Two levers of a hand punch cross on this pin. Measure along its axis from the near plate's outer face.

The outer lever has two 2 mm plates, 16.4 mm over their outsides, with a 6.1 mm hole in the near one and a 4.6 mm hole in the far one. Between them the inner lever, 12 mm wide with 6.1 mm holes, swings 7.5° at every cut. It must stay free for life, so the plates may never be drawn onto it. A spring coil with a 7 mm bore surrounds the pin inside.

The worst cut puts 1.8 kN across the pin, shared by both plates. It can be inserted only from the near side. Outside the far plate a latch sweeps past, so stay within 4 mm of the axis there. The joint is handled with damp hands and never serviced. Quantity: 100,000 a year.

A permanent joint that must not clamp calls for a shouldered rivet. The 6 mm shank runs 14.4 mm from under the head and stops against the far plate's inner face. That holds the plates 12.4 mm apart, leaving the 12 mm lever 0.4 mm of play however hard the tail is set.

Past the shoulder a 4.5 mm tail goes through the far plate and is spun into a 7 mm head, 1.6 mm high, inside the latch's sweep. The tail is the weakest section: 900 N / 15.9 mm² = 57 MPa in shear. Soft C10C is therefore strong enough, and it can be cold-headed from wire and set without cracking. Nickel plating protects it from damp hands.

The near head is a 10 mm dome, 2.2 mm high, with a rim only 0.5 mm high that hardly catches the hand. A small chamfer on the shoulder helps the shank find the inner lever's holes.

The model, in CadQuery:

```python
"""Pivot rivet."""

import math

import cadquery as cq

SHEET = 2
WAIST_W = 12
PLAY = 0.4  # between the plates and what turns in them
PIVOT_D = 6
TAIL_D = 4.5
JOINT_W = WAIST_W + PLAY + 2 * SHEET
HEAD_D, HEAD_H, HEAD_RIM = 10, 2.2, 0.5
TAIL_HEAD_D, TAIL_HEAD_H, SHOULDER_LEAD = 7, 1.6, 0.25


def dome_drop(diameter, height):
    """Drop of a dome below its crown, halfway out to its rim."""
    radius = ((diameter / 2) ** 2 + height**2) / (2 * height)
    return radius - math.sqrt(radius**2 - (diameter / 4) ** 2)


shoulder = SHEET - JOINT_W  # keeps the plates from clamping the waist; its chamfer picks up the holes
head_drop = dome_drop(HEAD_D, HEAD_H - HEAD_RIM)
tail_drop = dome_drop(TAIL_HEAD_D, TAIL_HEAD_H - HEAD_RIM)

result = (
    cq.Workplane("XZ")
    .moveTo(0, HEAD_H)
    .threePointArc((HEAD_D / 4, HEAD_H - head_drop), (HEAD_D / 2, HEAD_RIM))
    .lineTo(HEAD_D / 2, 0)
    .lineTo(PIVOT_D / 2, 0)
    .lineTo(PIVOT_D / 2, shoulder + 2 * SHOULDER_LEAD)
    .lineTo(PIVOT_D / 2 - SHOULDER_LEAD, shoulder)
    .lineTo(TAIL_D / 2, shoulder)
    .lineTo(TAIL_D / 2, -JOINT_W)
    .lineTo(TAIL_HEAD_D / 2, -JOINT_W)
    .lineTo(TAIL_HEAD_D / 2, -JOINT_W - HEAD_RIM)
    .threePointArc(
        (TAIL_HEAD_D / 4, -JOINT_W - TAIL_HEAD_H + tail_drop),
        (0, -JOINT_W - TAIL_HEAD_H),
    )
    .close()
    .revolve(360, (0, 0, 0), (0, 1, 0))
)
```
